A robot lifts sheet blanks with eight suction cups on two parallel beams. Design the beam.

Zero is the beam's middle.
- It hangs under a plate with three M8 screws, at −180, 0 and 180 mm.
- Four cup holders, 52 mm wide, sit on one side, each with two M6 screws 30 mm apart. The outer ones stand at ±860 mm. The inner ones stand anywhere between 300 and 570 mm from the middle and get moved when the blank changes, by the customer, without drilling.
- Air blocks are screwed underneath with M6, also movable.
- Plastic caps with a 6.9 mm peg close the ends.

Each cup pulls with up to 300 N when the blank is accelerated. The whole gripper counts against the robot's payload, so every kilogram hurts. Keep the length under 2 m. Yearly need: 6,000.

Movable holders on several sides ask for slots along the whole beam, and that is a stock extrusion. I take 40 × 40 mm profile in 6063-T6 with an 8 mm slot in each face and saw it to length. Nothing is drilled: plate, holders and air blocks all hold on nuts in the slots, and the 6.8 mm centre bore takes the caps' pegs.

The length is 1,810 mm. The outer holders end at 886 mm from the middle, which leaves 19 mm beyond them.

The section has about 140,000 mm⁴. With cups at 570 and 860 mm, the moment at the last plate screw is 300 × (390 + 680) = 321 N m, or 46 MPa. The outer cup sinks by about 5 mm, which the soft lips of the cups must follow. A larger profile would be stiffer, but this one weighs only some 4.4 kg.

The model, in FreeCAD:

```python
"""Gripper beam."""

import FreeCAD as App
import Part
from FreeCAD import Vector

BEAM_LENGTH = 1810
SLOT_LIP, BEAM_BORE = 4.5, 6.8
BEAM_SIDE = [(20, -17), (20, -4.1), (20 - SLOT_LIP, -4.1), (20 - SLOT_LIP, -10), (13, -10), (7.7, -4.7), (7.7, 4.7), (13, 10), (20 - SLOT_LIP, 10), (20 - SLOT_LIP, 4.1), (20, 4.1), (20, 17), (19.1, 19.1)]  # 40 x 40, slot 8
BEAM_SECTION = [(c * x - s * y, s * x + c * y) for c, s in ((1, 0), (0, 1), (-1, 0), (0, -1)) for x, y in BEAM_SIDE]

points = [Vector(-BEAM_LENGTH / 2, y, z) for y, z in BEAM_SECTION]
section = Part.Face(Part.makePolygon(points + points[:1]))
beam = section.extrude(Vector(BEAM_LENGTH, 0, 0))
bore = Part.makeCylinder(BEAM_BORE / 2, BEAM_LENGTH, Vector(-BEAM_LENGTH / 2, 0, 0), Vector(1, 0, 0))

result = beam.cut(bore)
Part.show(result)
```
